- Seals a plug holster against the painted side wall of an outdoor charging post, to IP54.
- Datum: the centre of the screw pattern; x across, y up.
- The wall has an opening of 54 × 44 with corners of R3, centred at y = −21. The back of the holster's socket passes through it.
- The holster's seat is about 99 wide and 103 high. The holster is hollow and open at the back, so the seat is only a rim: about 3 wide at the top, 5 at the bottom and at least 18 at each side.
- Four spacer sleeves, 8 across, at x = ±40, y = ±37, take the screws' load and hold seat and wall 2 mm apart.
- It must take up small unevenness in both faces.
- 4,000 a year.

The sleeves fix the gap at 2 mm, so the gasket only has to fill it with a steady pressure. I use closed-cell EPDM sponge, 3 mm thick. It is squeezed by a third, which seals over uneven paint without pushing the moulded seat out of shape. Solid rubber would need far more force for the same squeeze.

The outline is 96 × 104 with corners of R10. It stays about 1.5 mm inside the seat at each side, and comes about level with it at top and bottom. The window repeats the wall's opening. That leaves 9 mm of foam below it and 21 mm at each side. The seat's rim squeezes only part of this, about 5 mm below and 17 mm at each side. At the top, where rain runs down the wall, it squeezes just 3 mm. That is the seal's narrowest place, so the top edge must not be trimmed.

The four holes are 8 mm, the size of the sleeves, so the foam fits close round them. A steel-rule die cuts outline, window and holes in one stroke.

CAD program (OpenSCAD, mm):

```openscad
// Holster gasket. Closed-cell EPDM sponge, drawn unsqueezed.

$fn = 96;

FLANGE_R = 8;
FLANGE_Z = 1160;
FLANGE_PITCH = [80, 74];
GASKET = [96, 104];
GASKET_FREE = 3;
SLEEVE_D = 8;
SOCKET_CUT = [54, 44];  // the socket's back passes through the side wall
SOCKET_CUT_Z = 1139;

// The four corners of a hole pattern about (x, y).
function grid(pitch_x, pitch_y, x = 0, y = 0) =
    [for (j = [-1, 1], i = [-1, 1]) [x + i * pitch_x / 2, y + j * pitch_y / 2]];

module rounded_rectangle(size, r) {
    offset(r = r)
        square([size[0] - 2 * r, size[1] - 2 * r], center = true);
}

module gasket() {
    linear_extrude(height = GASKET_FREE)
        difference() {
            rounded_rectangle(GASKET, FLANGE_R + 2);
            translate([0, SOCKET_CUT_Z - FLANGE_Z])
                rounded_rectangle(SOCKET_CUT, 3);
            for (p = grid(FLANGE_PITCH[0], FLANGE_PITCH[1]))
                translate(p)
                    circle(d = SLEEVE_D);
        }
}

gasket();
```
